A drone's starboard wing needs an end piece, two a year, that also holds the outer ends of a spar and of the aileron's hinge rod. At the joint, with the leading edge as datum, the NACA 3411 section has a chord of 215 mm and its trailing edge 8 mm below; an 8 mm carbon spar stands out 15 mm, 39 aft and 3 up, and a 3 mm rod stands out 12 mm, 175 aft and 3 below, angled 1.9° forward of the spar, and the tip is pushed on along the rod. It takes about 6 N of its own lift at 3 g and 5 N from the rod, works outdoors, should add little drag or mass, and may reach 189 mm beyond the joint.

To ease the vortex at the wing's end, the chord shrinks from 215 to 16 mm and the tip curves upward. It reaches 78 mm out and 47 mm up, well inside the limit. A doubly curved shape at two a year is a job for the printer, and foaming PLA keeps the mass at the wing's end low.

The tip stands on its 1.8 mm root rib. It is hollow, with a 1.25 mm wall, over the first 50 mm or so. Beyond that it is drawn solid and printed with 10 % infill inside a 1.25 mm wall, since the section there is still 16 mm thick and thins to 2 mm only at the very end. Printed full, that end would take about 34 cm³, half of the tip's plastic, and too much at the wing's end. The infill saves about 20 cm³, which leaves about 49 of the tip's 69 cm³. Supports carry the upturned end.

The rod fits a 3.2 mm blind bore and sets the direction in which the tip slides on. The spar lies 1.9° off that, which is 0.5 mm over its 15 mm. Its socket is therefore a cone, 8.3 mm at the floor and 9.4 mm at the mouth, and glue fills the rest.

CAD program (CadQuery, mm):

```python
"""Starboard wing tip.

The port tip is shaped in the aircraft's coordinates (x to port, y aft, z up, the joint at x = 711) and then mirrored.
The result stands as it is printed: its origin is the leading edge at the joint, x points aft, y down and z outboard."""

import math
import cadquery as cq

GLUE = 0.1  # bond line
SLIP = 0.3  # play of printed bores, pockets and hatch seams
WING = ((136, -125, 118, 164, 112), (711, -100, 134, 115, 126), 0.03, 0.11)  # NACA 3411
TRAILING_EDGE = 0.9
WING_JOINTS = (WING[0][0], 215, 464, WING[1][0])
WING_TIP = [
    ((711, -100, 134), (711, 115, 126), 0, 0.030, 0.11),
    ((732, -98, 135), (734, 114, 128), 8, 0.028, 0.105),
    ((747, -87, 137), (753, 112, 134), 22, 0.022, 0.10),
    ((760, -64, 142), (769, 110, 145), 38, 0.015, 0.09),
    ((771, -25, 153), (780, 109, 159), 55, 0.008, 0.08),
    ((782, 35, 170), (786, 107, 172), 66, 0, 0.08),
    ((788, 90, 180), (789, 106, 181), 70, 0, 0.10),
]
TIP_WALL = 1.25
WING_TIP_CELL = (2, 2, 3, 6)  # set-back of the cell's nose at each hollow section; the end beyond is drawn solid, and printed with 10 % infill inside a 1.25 wall
WING_TIP_SOCKET = 1.8
OUTER_SPAR = (8, 6, (-61, -61), (340, 726))  # outside, bore, y at the surface's inner and outer station, ends
ROD_D, FLARE = 3, 1.2
END_RIB = 1.8
AILERON_HINGE = (83, 75)
AILERON_ROD = (436, 723)


def rod(d, a, b, d_end=None):
    """A cylinder or cone from a to b."""
    run = b - a
    if d_end:
        return cq.Solid.makeCone(d / 2, d_end / 2, run.Length, a, run)
    return cq.Solid.makeCylinder(d / 2, run.Length, a, run)


def naca(u, chord, camber, thick):
    """Height of the camber line, and half the thickness, at the share u of the chord."""
    line = camber * ((0.8 * u - u * u) / 0.16 if u < 0.4 else (0.2 + 0.8 * u - u * u) / 0.36)
    half = 5 * thick * (0.2969 * math.sqrt(u) - 0.126 * u - 0.3516 * u ** 2 + 0.2843 * u ** 3 - 0.1036 * u ** 4)
    return line * chord, half * chord + u * TRAILING_EDGE / 2


def foil(lead, trail, cant, camber, thick, wall=0):
    """An aerofoil section, or the outline of the room inside its skin."""
    lead = cq.Vector(lead)
    run = cq.Vector(trail) - lead
    chord, aft = run.Length, run.normalized()
    up = cq.Vector(-math.sin(math.radians(cant)), 0, math.cos(math.radians(cant)))
    up = (up - aft * up.dot(aft)).normalized()
    end = 1.0
    while wall and naca(end, chord, camber, thick)[1] < wall + 0.15:
        end -= 0.002

    def point(t):
        u = end * (1 - math.cos(math.pi * t / 2))
        line, half = naca(u, chord, camber, thick)
        return lead + aft * (u * chord) + up * (line + math.copysign(half, t))

    def offset(t):
        along = (point(min(t + 0.01, 1)) - point(max(t - 0.01, -1))).normalized()
        return point(t) + (aft * along.dot(up) - up * along.dot(aft)) * wall

    def skin(t):
        """The lower skin from t = -1, or the upper one from t = 0."""
        rates = [
            (offset(min(u + 0.005, 1)) - offset(max(u - 0.005, -1))) * (1 / (14 * 0.005 * (2 - abs(u))))
            for u in (t, t + 1)
        ]
        points = [offset(t + k / 14) for k in range(15)]
        return cq.Edge.makeSpline(points, tangents=rates, parameters=list(range(15)), scale=False)

    top, bottom = offset(1), offset(-1)
    if wall:
        back = cq.Edge.makeLine(top, bottom)
    else:
        back = cq.Edge.makeThreePointArc(top, (top + bottom) * 0.5 + aft * (0.4 * TRAILING_EDGE), bottom)
    return cq.Wire.assembleEdges([skin(-1), skin(0), back])


def inside(surface, x, y):
    """The point midway between the skins."""
    inner, outer, camber, thick = surface
    share = (x - inner[0]) / (outer[0] - inner[0])
    _, lead_y, lead_z, trail_y, trail_z = (a + (b - a) * share for a, b in zip(inner, outer))
    u = (y - lead_y) / (trail_y - lead_y)
    line, _ = naca(u, trail_y - lead_y, camber, thick)
    return cq.Vector(x, y, lead_z + (trail_z - lead_z) * u + line)


def blend(rows, wall=0):
    return cq.Solid.makeLoft([foil(*row, wall) for row in rows])


def spar_point(surface, spar, x):
    (x0, x1), (y0, y1) = (surface[0][0], surface[1][0]), spar[2]
    return inside(surface, x, y0 + (y1 - y0) * (x - x0) / (x1 - x0))


def spar_ends(surface, spar, past=0):
    a, b = (spar_point(surface, spar, x) for x in spar[3])
    along = (b - a).normalized()
    return a - along * past, b + along * past


def hinge_bore(d, past=0.5):
    """The aileron's hinge rod, drawn with the diameter d and longer by past at either end."""
    a, b = (inside(WING, x, y) for x, y in zip(WING_JOINTS[2:], AILERON_HINGE))
    along = (b - a).normalized()
    start, end = (a + along * ((x - a.x) / along.x) for x in AILERON_ROD)
    return rod(d, start - along * past, end + along * past)


def wing_tip():
    """A tip with a blind socket for the hinge rod, and a flared one for the spar."""
    x = WING_TIP[0][0][0]
    floor, mouth = spar_ends(WING, OUTER_SPAR, 0.5)[1], spar_point(WING, OUTER_SPAR, x - 1)

    cell_rows = []
    for (lead, trail, *rest), back in zip(WING_TIP, WING_TIP_CELL):
        lead = cq.Vector(lead)
        cell_rows.append((lead + (cq.Vector(trail) - lead).normalized() * back, trail, *rest))
    end_rib = cq.Workplane("XY", origin=(x, 300, 75)).box(2 * END_RIB, 1000, 250)
    cell = (
        cq.Workplane(obj=blend(cell_rows, TIP_WALL))
        .cut(end_rib)
        .cut(rod(OUTER_SPAR[0] + 2 * WING_TIP_SOCKET, *spar_ends(WING, OUTER_SPAR, 2)))
        .cut(hinge_bore(ROD_D + 3, 2))
    )

    return (
        cq.Workplane(obj=blend(WING_TIP))
        .cut(cell)
        .cut(rod(OUTER_SPAR[0] + SLIP, floor, mouth, OUTER_SPAR[0] + SLIP + FLARE))
        .cut(hinge_bore(ROD_D + 2 * GLUE))
    )


# The starboard piece's own frame: z is up on the printer.
joint_x, joint_y, joint_z = WING_TIP[0][0]
frame = cq.Plane(origin=(-joint_x, joint_y, joint_z), xDir=(0, 1, 0), normal=(-1, 0, 0))

piece = wing_tip().mirror("YZ").val().moved(cq.Location(frame).inverse)

result = cq.Workplane(obj=piece)
```
